Two pivoted shoes clamp a 250 mm brake drum on an indexer's spindle, and the one wanted here must hold at least 200 N m, half the cutting torque, in a greased housing at a friction of 0.12. With the drum's axis as datum, x toward this shoe and y along the joint between the two, it swings on a 16 mm pin at x 24, y -158; an M16 screw along x at y 154 pulls it inward with 8.4 kN through a 22 mm shoulder at x 44; a 7.5 mm spring at y 135, ending at x 13, pushes it open; and the other shoe begins at x -3. It opens 0.33 mm at the screw, in a room 24.8 mm deep and 300 mm round, widened to 100 x 358 mm, with screw and spring 12.25 mm above its floor; 150 a year.

Leverage about the pin turns the screw's pull into 8.4 x 312 / 158 = 16.6 kN on the drum. At a friction of 0.12 that holds 0.12 x 16,600 x 0.125 = 249 N m, against the 200 asked.

The shape is flat, so I cut it from C45 plate and need no pattern. It is stress relieved before boring, because a half ring would otherwise spring out of round. Ground to 24.5 mm, it has 0.3 mm of room to swing. Two 5 mm holes hold it while it is bored.

The band is 20 mm deep and bears directly on the drum. The last 20 degrees of the bore, at the pin, are cut back: there the shoe swings along the drum more than away from it, and would drag when freed.

The screw passes through a 17 mm hole. Its shoulder bears on 153 mm2, which makes 55 MPa. The pin hole has only 0.04 mm of play.

CAD program (CadQuery, mm):

```python
"""Near brake shoe. The screw's shoulder bears on this shoe; its thread draws the other one."""

from math import cos, radians, sin
import cadquery as cq

CAST_R = 6
BRAKE_D = 250
SHOE_D, SHOE_T, SHOE_GAP, SHOE_RELIEF = 290, 24.5, 6, 20  # the last 20 degrees before the pin stay off the drum
LUG_X, LUG_Y, LUG_HOLE_D, LUG_SEAT_X, LUG_SEAT_R = 45, 175, 17, 44, 5
ANCHOR_X = 24
ANCHOR_Y = 158
ANCHOR_D = 16
ANCHOR_PLAY = 0.04
SHOE_HOLE_D, SHOE_HOLES = 5, ((30, 133), (14, -140))  # hold a shoe while it is bored
BRAKE_Y = 154
STEM_D = 22
PARTER_Y = 135
PARTER_POCKET = (8, 10)


def polar(r, angle):
    return r * cos(radians(angle)), r * sin(radians(angle))


r = BRAKE_D / 2

outline = (
    cq.Workplane("XY")
    .circle(SHOE_D / 2)
    .extrude(SHOE_T)
    .union(cq.Workplane("XY").rect(2 * LUG_X, 2 * LUG_Y).extrude(SHOE_T))
    .edges("|Z")
    .filter(lambda corner: 1 < abs(corner.Center().y) < SHOE_D / 2)
    .fillet(CAST_R)
)

drum = (
    cq.Workplane("XY")
    .moveTo(*polar(r, SHOE_RELIEF - 90))
    .threePointArc((0, r), polar(r, -90 - SHOE_RELIEF))
    .lineTo(0, -r / cos(radians(SHOE_RELIEF)))
    .close()
    .extrude(SHOE_T)
)

near_half = cq.Workplane("XY").box(SHOE_D, 2 * SHOE_D, 3 * SHOE_T, centered=(False, True, True)).translate((SHOE_GAP / 2, 0, 0))

part = (
    outline.cut(drum)
    .intersect(near_half)
    .pushPoints([(ANCHOR_X, -ANCHOR_Y)])
    .circle((ANCHOR_D + ANCHOR_PLAY) / 2)
    .cutThruAll()
    .pushPoints(SHOE_HOLES)
    .circle(SHOE_HOLE_D / 2)
    .cutThruAll()
    .pushPoints([(LUG_SEAT_X + LUG_SEAT_R, LUG_Y)])
    .slot2D(2 * (LUG_Y - BRAKE_Y) + STEM_D + 1 + 2 * LUG_SEAT_R, 2 * LUG_SEAT_R, 90)
    .cutThruAll()
)

lug_hole = cq.Workplane("YZ", origin=(0, BRAKE_Y, SHOE_T / 2)).circle(LUG_HOLE_D / 2).extrude(LUG_X)
parter_pocket = (
    cq.Workplane("YZ", origin=(0, PARTER_Y, SHOE_T / 2))
    .circle(PARTER_POCKET[0] / 2)
    .extrude(SHOE_GAP / 2 + PARTER_POCKET[1])
)

result = part.cut(lug_hole).cut(parter_pocket)
```
